A track rod steers both wheels of a field robot's axle. This arm passes its pull to one wheel carrier. Four a year.

Take the steering axis at axle height as datum: x toward the track rod, z outward along the axle, y up.
- The wheel carrier offers a flat at x 20, with two M4 threads at z 8 and 16.5.
- The rod's ball joint sits at x 50, z -21, so that the inner wheel turns further than the outer one. The ball is 12 mm high with a 5 mm bore; its centre is at y 14, and an M5 × 20 screw comes from above.
- Pull and push along the axle: up to 171 N.
- Outboard of z -11, the wheel's rim turns at 81 mm from the axle's centre line.
- Soil and water reach it.

With the ball's centre at y 14 and its underside 6 mm lower, the arm's top has to lie at y 8. I make it 16 mm thick, even about the axle's height, so the same piece serves the left and the right wheel when turned over. It is milled from a 6061 block and drilled in a jig.

In plan it is an 8 mm foot along the carrier's flat, up to z 22, and a slanting arm to the eye. The neck between them is just under 10 mm wide. With 171 N acting at most 30 mm away in plan and 14 mm above the arm's middle, it bends at less than 30 MPa. A 3.5 mm radius eases the inner corner.

Two 4.5 mm holes through the foot take the screws. The eye has a 6.5 mm radius and an M5 thread right through. The screw's last 8 mm hold in it, so no nut hangs below. The whole arm stays more than 15 mm inside the rim.

The model, in CadQuery:

```python
"""Steering arm."""

import cadquery as cq

CLEAR = {2: 2.4, 2.5: 2.9, 3: 3.4, 4: 4.5, 5: 5.5, 8: 8.4}
SLAB = 8
KNUCKLE_FLAT = 20
KNUCKLE_STEP = 22
ARM_SCREWS, ARM_LENGTH, ACKERMANN = (8, 16.5), 50, 21
STEERING_ARM_T = 16

top, eye = KNUCKLE_FLAT + SLAB, 6.5

arm = (
    cq.Workplane("XZ")
    .polyline([
        (KNUCKLE_FLAT, -4),
        (ARM_LENGTH - 3, -ACKERMANN - eye),
        (ARM_LENGTH + eye, -ACKERMANN - eye),
        (ARM_LENGTH + eye, 3.5 - ACKERMANN),
        (top, 2),
        (top, KNUCKLE_STEP),
        (KNUCKLE_FLAT, KNUCKLE_STEP),
    ])
    .close()
    .extrude(STEERING_ARM_T / 2, both=True)
)

# the three corners round the eye, then the two of the knuckle slab
arm = arm.edges(
    cq.selectors.BoxSelector((ARM_LENGTH - 10, -1, -ACKERMANN - 10), (ARM_LENGTH + 10, 1, -ACKERMANN + 10))
).fillet(eye)
arm = arm.edges(cq.selectors.NearestToPointSelector((top, 0, 2))).fillet(3.5)
arm = arm.edges(cq.selectors.NearestToPointSelector((top, 0, KNUCKLE_STEP))).fillet(1)

screws = (
    cq.Workplane("YZ", origin=(KNUCKLE_FLAT, 0, 0))
    .pushPoints([(0, z) for z in ARM_SCREWS])
    .circle(CLEAR[4] / 2)
    .extrude(SLAB)
)
rod_end = (
    cq.Workplane("XZ")
    .center(ARM_LENGTH, -ACKERMANN)
    .circle(5 / 2)  # M5
    .extrude(STEERING_ARM_T / 2, both=True)
)

result = arm.cut(screws).cut(rod_end)
```
